- Job: lower shell of a pluggable optical module; carries the board, optics and release arms in a switch's cage.
- Datum (mm): x rearward from the nose shoulder, y from the middle, z up; cooled face z 3.
- Cage: 18.35 wide, z 3 to 11.5; side flaps reach in to y 8.5 and hold at x 19.6, 63 N each; stop tab at x 49.2, 10.6 wide, 1.2 deep.
- Lid: seam z 10; M1.6 screws at x −3.1, y ±5.3; rear toes x 43.9 to 45, y to 8; side tabs x −3.9 to −0.9, from y 8.5 outward, down to z 8.5.
- Board: 13.9 wide, underside z 8.25; a notch in each edge at x 40, 1.6 long, in to y 6.3.
- Lens block: pushes 12 N rearward at x 3.2, z 5.2 to 6.4.
- Port flange: 14.6 × 9 about z 5.8, x −8 to −6.55; 1 mm gasket behind.
- Arms: 0.4 thick, z 4.6 to 9.8, but down to 3.2 near x −5.3 and only above 6.9 ahead of x −9.6, sliding 2.1 forward; open for guide lugs at x 2.1 to 9.6, z below 5.7, 6.7 to 8.1 and above 9, and for the lid's side tabs at x −4.1 to 1.5, z above 8.3; tips z 5.7 to 7.9, to x 22.3; a stud head inside each, 2 across, at x −15.7, z 8.5, reaching in to y 7.7.
- Handle dimple: x −12.3, z 5.5, y 8.25.
- 0 to 70 °C; 200,000 a year.

So many seats in one thin shell, at this volume, call for a zinc die casting, plated with copper and nickel. The trough opens upward with 2° draft. Side slides form the arm grooves and latch pockets, and a rear slide forms the slots for the lid's toes.

Each pocket's floor lies at y 8.05, so that a 0.4 mm arm fits under the flap; 0.84 mm of wall remains at the seam. The latch shoulder stands above and below the notch for the arm's tip, 1.9 and 1.4 mm high. If the flap spans both, it bears with 63 / (0.5 × 3.3) = 38 MPa.

A cross wall, 1.6 mm thick at its top, takes the lens block's push. Six rests stop 0.05 mm short of the board to leave room for a bonding layer. The bulkhead at x −5.8 leaves 0.75 mm for the gasket, a squeeze of 25%. A small pip beside the port gives the handle's dimple something to click over.

The part in CadQuery (millimetres):

```python
"""Body."""

from math import radians, tan
import cadquery as cq

WIDTH, HEIGHT, NOSE_DROP = 18.35, 8.5, 3.0
SIDE, SINK_Z, LABEL_Z = WIDTH / 2, NOSE_DROP, NOSE_DROP + HEIGHT
STOP_X = 49.2  # stop face; the standard asks 48.2 or more from the nose
TIP_X = STOP_X + 4.2
LATCH_X = STOP_X - 29.6
WALL_X = STOP_X - 3.2
CARD_T = 1.0
BACK_Z = LABEL_Z - 2.25  # the board's face toward the cover
CHIP_Z = BACK_Z - CARD_T  # its face that carries the parts
STOP_W, STOP_DEPTH = 15.0, 1.5  # recess for the cage's stop tab
AXIS_Z = 5.8
FERRULE_X = -7.5
MOUTH_W, MOUTH_H = 12.7, 7.9
STUB = (6.4, 2.5)
DRAFT = 2
FRONT_X, SKIRT_X, NOSE_X, POST_X = -17.9, -15.0, -10.2, 43.9
SEAM_Z, NOSE_Z, FLANGE_Z, LEDGE_Z, GROOVE_Z = 10.0, 12.8, 5.2, 2.7, 4.1
CHEEK_Y, CHEEK_LOW, CHEEK_TOP = 7.9, 3.9, AXIS_Z + MOUTH_H / 2
GROOVE_Y, POCKET_Y, SHOULDER_LEAD = 8.65, 8.05, (0.3, 0.15)
NOTCH_X, NOTCH_Z = 22.8, (5.5, 8.1)
LUG_X, LUG_Z = (3.0, 7.2), [(GROOVE_Z, 5.5), (6.9, 7.9), (9.2, SEAM_Z)]
TAB_X, TAB_Y, TAB_Z = (-3.9, -0.9), 8.5, 8.5
WINDOW_AT, WINDOW = (50.6, 6.1), (2.2, 1.6)
NAIL_NOTCH = 1.1, 8.0  # behind the bail's bar
FLOOR_Z = 3.9
INSIDE_Y = 7.0
HOOK_Y, HOOK_Z = 8.1, (9.6, 10.7)  # slots in the rear posts that take the cover's toes
SEATS_X, SEAT_L, SEAT_Y, RIB_L = (21.0, 40.0), 3.4, 6.1, 1.2  # board seats and locating ribs
RESTS_X, REST_L, REST_Y, BOND = (1.0, 4.2, 7.4), 1.6, 4.7, 0.05  # the board is bedded on these in epoxy, where the optics put it
SCREW_X = -3.1
SCREW_Y = 5.3
SCREW_Z = 3.0
PLAY = 0.1
PIVOT_X, PIVOT_Z = -15.0, 10.8
STUD_AT = (-0.7, -2.3)
STUD_HEAD = (2.0, 0.3)
PIP_AT, PIP_D, PIP_H, PIP_SLOPE = (2.0, -5.65), 0.5, 0.5, 30  # the dimple climbs 0.15 over it
COLLAR_X, COLLAR_W, COLLAR_H, COLLAR_R = (FERRULE_X - 0.5, FERRULE_X + 0.95), 14.6, 9.0, 1.5  # the receptacle's flange
GASKET_T = 1.0
SQUEEZE = 0.25
BULKHEAD_X, PASSAGE = COLLAR_X[1] + GASKET_T - SQUEEZE, (STUB[0] + 0.3, STUB[1] + 0.3)
LENS_STEP = 0.8
DIE_X = 2.4
THRUST_X, THRUST_H = DIE_X + LENS_STEP, 1.2  # band about the port's axis, where a wall of the body takes the cord's push
BOARD_X = -1.0


def outline(points):
    """A polygon of (u, v) or (u, v, corner radius)."""
    sketch = cq.Sketch().polygon([p[:2] for p in points + points[:1]])
    for u, v, radius in (p for p in points if len(p) == 3):
        corner = cq.selectors.NearestToPointSelector((u, v, 0))
        sketch = sketch.reset().vertices(corner).fillet(radius)
    return sketch.reset()


def span(u, v, radius=0):
    """A rectangle from u[0] to u[1] and from v[0] to v[1]."""
    size = abs(u[1] - u[0]), abs(v[1] - v[0])
    sketch = cq.Sketch().push([(sum(u) / 2, sum(v) / 2)]).rect(*size).reset()
    return sketch.vertices().fillet(radius).reset() if radius else sketch


def about(middle, size):
    return middle - size / 2, middle + size / 2


def level(z):
    return cq.Workplane("XY", origin=(0, 0, z))


def side(y):
    """Upright plane y from the middle, on the near side; it looks outward."""
    return cq.Workplane("XZ", origin=(0, -y, 0))


def lean(depth):
    return depth * tan(radians(DRAFT))


def drafted(x, y, radius, z, end_z):
    """A rounded block that has its given size at z and widens with the draft toward end_z."""
    grow = lean(abs(end_z - z))
    wide = span((x[0] - grow, x[1] + grow), (y[0] - grow, y[1] + grow), radius + grow)
    return (
        level(z)
        .placeSketch(span(x, y, radius), wide.moved(cq.Location(cq.Vector(0, 0, end_z - z))))
        .loft(ruled=True)
    )


BODY_OUTLINE = [
    (FRONT_X, CHEEK_LOW), (SKIRT_X, CHEEK_LOW), (SKIRT_X, 0, 0.8), (-lean(SINK_Z), 0, 0.6), (0, SINK_Z, 0.3),
    (TIP_X, SINK_Z, 0.5), (TIP_X, FLANGE_Z), (WALL_X + lean(3), FLANGE_Z, 0.3), (WALL_X - lean(3), LABEL_Z, 0.5),
    (POST_X, LABEL_Z), (POST_X, SEAM_Z), (NOSE_X + 0.3, SEAM_Z), (NOSE_X + 0.3, CHEEK_TOP), (FRONT_X, CHEEK_TOP)]

mouth_z, well_z = AXIS_Z - MOUTH_H / 2, AXIS_Z - COLLAR_H / 2 - 0.3

# the near half
body = side(0).placeSketch(outline(BODY_OUTLINE)).extrude(SIDE)
body = (
    body.edges("|X and <Y")
    .filter(lambda e: min(abs(e.Center().z - SINK_Z), abs(e.Center().z - LABEL_Z)) < 1e-4)
    .chamfer(0.25)
)

# bed of the slider, with the latch pocket and the notch for the arm's tip
bed = side(0).placeSketch(outline([
    (FRONT_X, LEDGE_Z), (NOSE_X, LEDGE_Z), (NOSE_X, 4.4), (-9.9, 4.4), (-5.6, 1.9), (-4.3, GROOVE_Z),
    (LATCH_X, GROOVE_Z), (LATCH_X, NOTCH_Z[0]), (NOTCH_X, NOTCH_Z[0], 0.3), (NOTCH_X, NOTCH_Z[1], 0.3),
    (LATCH_X, NOTCH_Z[1]), (LATCH_X, NOSE_Z), (FRONT_X, NOSE_Z)])).extrude(SIDE)
bed = bed.intersect(level(0).placeSketch(outline([
    (FRONT_X, -SIDE), (NOTCH_X, -SIDE), (NOTCH_X, -POCKET_Y), (17.0, -POCKET_Y), (10.6, -GROOVE_Y),
    (-8.3, -GROOVE_Y), (-9.9, -CHEEK_Y), (FRONT_X, -CHEEK_Y)])).extrude(NOSE_Z))
body = body.cut(bed)

# ramped lugs that guide the arm and meet the cage's grounding fingers
for low, high in LUG_Z:
    lug = outline([(LUG_X[0], -GROOVE_Y), (LUG_X[0] + 0.5, -SIDE), (LUG_X[1] - 0.3, -SIDE), (LUG_X[1], -GROOVE_Y)])
    body = body.union(level(low).placeSketch(lug).extrude(high - low))

# detent pip
body = body.union(cq.Workplane(obj=cq.Solid.makeCone(
    PIP_D / 2 + PIP_H / tan(radians(PIP_SLOPE)), PIP_D / 2, PIP_H,
    cq.Vector(PIVOT_X + PIP_AT[0], -CHEEK_Y, PIVOT_Z + PIP_AT[1]), cq.Vector(0, -1, 0))))

# lead on the latch shoulder, which a lifted flap rides up
lead = outline([(LATCH_X, SHOULDER_LEAD[1] - SIDE), (LATCH_X, -SIDE), (LATCH_X + SHOULDER_LEAD[0], -SIDE)])
body = body.cut(level(GROOVE_Z).placeSketch(lead).extrude(SEAM_Z - GROOVE_Z))

# notch for a fingernail
nail = span(about(SKIRT_X, 2 * NAIL_NOTCH[0]), about(0, NAIL_NOTCH[1]), 0.5)
body = body.cut(level(0).placeSketch(nail).extrude(mouth_z))

# seat of the cover's tab
tab = span((TAB_X[0] - PLAY, TAB_X[1] + PLAY), (TAB_Z - PLAY, SEAM_Z))
body = body.cut(side(TAB_Y - 0.05).placeSketch(tab).extrude(1))

# way of the cam stud's head
room = STUD_HEAD[0] / 2 + 0.4
way = span((FRONT_X - 2, PIVOT_X + STUD_AT[0] + room), (PIVOT_Z + STUD_AT[1] - room, NOSE_Z), room)
body = body.cut(side(CHEEK_Y - 0.4).placeSketch(way).extrude(1))

# seam groove
seam = outline([(-SIDE, SEAM_Z - 0.25), (0.25 - SIDE, SEAM_Z), (-SIDE, SEAM_Z)])
body = body.cut(cq.Workplane("YZ", origin=(LATCH_X, 0, 0)).placeSketch(seam).extrude(POST_X - LATCH_X))

# trough, mouth of the port, well for the receptacle's flange
for z, x, y in [(FLOOR_Z, (BULKHEAD_X + 1, 44.6), INSIDE_Y), (CHIP_Z - 0.25, (POST_X - 1, TIP_X), INSIDE_Y + 0.15),
                (mouth_z, (FRONT_X - 1, COLLAR_X[0] + 0.5), MOUTH_W / 2), (mouth_z - 0.55, (SKIRT_X, COLLAR_X[1]), 2.75),
                (well_z, (COLLAR_X[0], BULKHEAD_X), COLLAR_W / 2 + 0.2), (well_z, (-4.6, -1.4), 2.5),
                (AXIS_Z - PASSAGE[1] / 2, (COLLAR_X[1], 0), PASSAGE[0] / 2), (AXIS_Z, (COLLAR_X[1], 0), INSIDE_Y)]:
    pocket = drafted(x, (-y, y), 0.4, z, NOSE_Z)
    if z < FLOOR_Z:
        pocket = pocket.faces("<Z").edges().fillet(0.3)
    body = body.cut(pocket)

# screw boss, wall behind the lens block, and the board's rests and seats
wall_y, thrust_x = -INSIDE_Y - 0.5, THRUST_X - lean(LENS_STEP - THRUST_H / 2)
standing = [(AXIS_Z, (BULKHEAD_X + 0.5, -1.2), (-INSIDE_Y - 0.4, -3.7)),
            (AXIS_Z + THRUST_H / 2, (thrust_x, thrust_x + REST_L), (wall_y, 1)),
            *[(CHIP_Z - BOND, about(x, REST_L), (wall_y, -REST_Y)) for x in RESTS_X],
            *[(CHIP_Z, about(x, SEAT_L), (wall_y, -SEAT_Y)) for x in SEATS_X]]
for z, x, y in standing:
    body = body.union(drafted(x, y, 0.3, z, FLOOR_Z))

# rib in the board's notch
body = body.union(drafted(about(SEATS_X[-1], RIB_L), (wall_y - 0.2, -SEAT_Y - 0.3), 0.5, BACK_Z, CHIP_Z))

# ribs under and beside the receptacle's flange
for z, x, y in [(AXIS_Z - COLLAR_H / 2, (COLLAR_X[0] - 0.3, COLLAR_X[1]), (-5.5, -4.0)),
                (AXIS_Z, (COLLAR_X[0] - 0.4, COLLAR_X[1]), (-CHEEK_Y + 0.1, -COLLAR_W / 2 - lean(COLLAR_H / 2 - COLLAR_R)))]:
    body = body.union(drafted(x, y, 0.15, z, well_z))

# chamfer on this half of the bulkhead, which wedges past the gasket
gasket_lead = outline([(BULKHEAD_X, AXIS_Z - 0.6), (BULKHEAD_X + 0.4, AXIS_Z), (BULKHEAD_X, AXIS_Z)])
body = body.cut(side(0).placeSketch(gasket_lead).extrude(INSIDE_Y))

# slot under the hook
body = body.cut(cq.Workplane("YZ", origin=(POST_X, 0, 0)).placeSketch(span((-HOOK_Y, 0), HOOK_Z)).extrude(3))

# stop recess
body = body.cut(level(SINK_Z).placeSketch(span((STOP_X, TIP_X + 1), about(0, STOP_W), 0.5)).extrude(STOP_DEPTH))

# viewing window
body = body.cut(level(SINK_Z).center(WINDOW_AT[0], -WINDOW_AT[1]).slot2D(*WINDOW).extrude(FLANGE_Z - SINK_Z))

# cored screw hole
for bottom_r, top_r, height in [(1.9, 1.75, SCREW_Z), (1.1, 0.9, AXIS_Z)]:
    core = cq.Solid.makeCone(bottom_r, top_r, height, cq.Vector(SCREW_X, -SCREW_Y, 0), cq.Vector(0, 0, 1))
    body = body.cut(cq.Workplane(obj=core))

# keep the near half and mirror it
body = body.cut(cq.Workplane("XY").box(4 * TIP_X, WIDTH, 4 * LABEL_Z, centered=(True, False, True)))
body = body.union(body.mirror("XZ"))

# fillet round the floor of the trough
result = (
    body.edges()
    .filter(lambda e: abs(e.Center().z - FLOOR_Z) < 0.01 and BOARD_X <= e.Center().x <= WALL_X)
    .fillet(0.3)
)
```
